- End fitting of a diagonal brace in a toy crane's mast, one at each end of the brace. Eight per crane, 400,000 a year.
- Datum: the pin at the upright. The brace's other pin is 40 mm away.
- The pin offers a cross-shaped stub, 4.7 mm over the tips with 1.84 mm arms and nearly 8 mm long, square to the brace. The pin itself turns in the upright.
- Along the brace, a cross axle of the same section reaches from 4.1 to 19.9 mm from the datum.
- A sleeve, 7.4 mm across, covers that axle from 12.1 mm onward.
- The brace is pushed or pulled with 2.5 N. It must hold that, yet come apart in a pupil's hands.

Two cross-shaped holes at right angles do the job: one through an eye at the pin, one blind along the brace.

The eye is 7.4 mm across and 7.8 mm thick. The arm ends 11.9 mm from the pin, 0.2 mm short of the sleeve. Its socket begins 4 mm from the pin, which leaves a 1.6 mm floor before the eye's hole and takes the axle over 7.8 mm.

Both holes are 4.66 mm over the tips, 0.04 mm under the axle, but only along a short ring: 0.8 mm in the eye and 1.8 mm at the socket's floor. Beside it they widen. That holds at 10 N or more against the 2.5 N needed, and fingers can still pull it off.

It is injection-moulded ABS, with a slide for the socket. The arm is 6.7 mm thick at its waist, for a wall of about 0.95 mm that still fills, and flares to 7.4 mm at the mouth.

The model, in CadQuery:

```python
"""Brace end."""

import math
import cadquery as cq

DRAFT = 0.5
LEAN = math.tan(math.radians(DRAFT))
GRIP = 0.04  # interference of an axle in its hole, over the tips
PITCH = 8
GAP = 0.2  # between neighbouring pieces
WIDTH = PITCH - GAP
BEAM_W = 7.4
AXLE_D, AXLE_ARM = 4.7, 1.84  # over the tips, and the width of an arm
CROSS_D, CROSS_ARM = AXLE_D - GRIP, AXLE_ARM + GRIP  # a cross hole grips the axle's four tips; the arms have play, and only drive
CROSS_BAND, SOCKET_BAND = 0.8, 1.8  # it grips by a short ring, at 10 to 35 N
CROSS_RAMP, CROSS_RELIEF = 0.3, 0.06  # beside the ring it widens clear of the tips, and has draft from there to its mouths
WAIST_D, FLANGE_H = 6.4, 1.2  # the kit's usual waist, and the length of the full-width rim at the mouth


def cross(z, across, arm):
    r, h = across / 2, arm / 2
    t = math.sqrt(r**2 - h**2)
    return (
        cq.Workplane("XY", origin=(0, 0, z))
        .moveTo(t, -h)
        .threePointArc((r, 0), (t, h))
        .lineTo(h, h)
        .lineTo(h, t)
        .threePointArc((0, r), (-h, t))
        .lineTo(-h, h)
        .lineTo(-t, h)
        .threePointArc((-r, 0), (-t, -h))
        .lineTo(-h, -h)
        .lineTo(-h, -t)
        .threePointArc((0, -r), (h, -t))
        .lineTo(h, -h)
        .close()
    )


def cross_socket(depth, band=SOCKET_BAND):
    """A cross hole from its floor on z = 0 up to its mouth."""
    clear, flare = CROSS_D + CROSS_RELIEF, 2 * (depth - band) * LEAN
    sections = [
        cross(band, CROSS_D, CROSS_ARM).val(),
        cross(band + CROSS_RAMP, clear, CROSS_ARM + 2 * CROSS_RAMP * LEAN).val(),
        cross(depth, clear + flare, CROSS_ARM + flare).val(),
    ]
    mouth = cq.Workplane(obj=cq.Solid.makeLoft(sections, True))
    return cross(0, CROSS_D, CROSS_ARM).extrude(band).union(mouth)


def cross_hole(length=WIDTH, band=CROSS_BAND):
    return cross_socket(length / 2, band / 2).mirror("XY", union=True)


end = 1.5 * PITCH - GAP / 2
waist = WAIST_D / 2 + 0.15  # fuller than the usual waist, so that the wall round the blind socket fills

arm = (
    cq.Workplane("XY")
    .polyline([
        (0, 0),
        (0, waist),
        (end - 2.5, waist),
        (end - FLANGE_H, BEAM_W / 2),
        (end, BEAM_W / 2),
        (end, 0),
    ])
    .close()
    .revolve(360, (0, 0, 0), (1, 0, 0))
)
socket = cross_socket(PITCH).rotate((0, 0, 0), (0, 1, 0), 90).translate((PITCH / 2, 0, 0))

result = (
    cq.Workplane("XY")
    .circle(BEAM_W / 2)
    .extrude(WIDTH / 2, both=True, taper=DRAFT)
    .union(arm)
    .cut(socket)
    .cut(cross_hole())
)
```
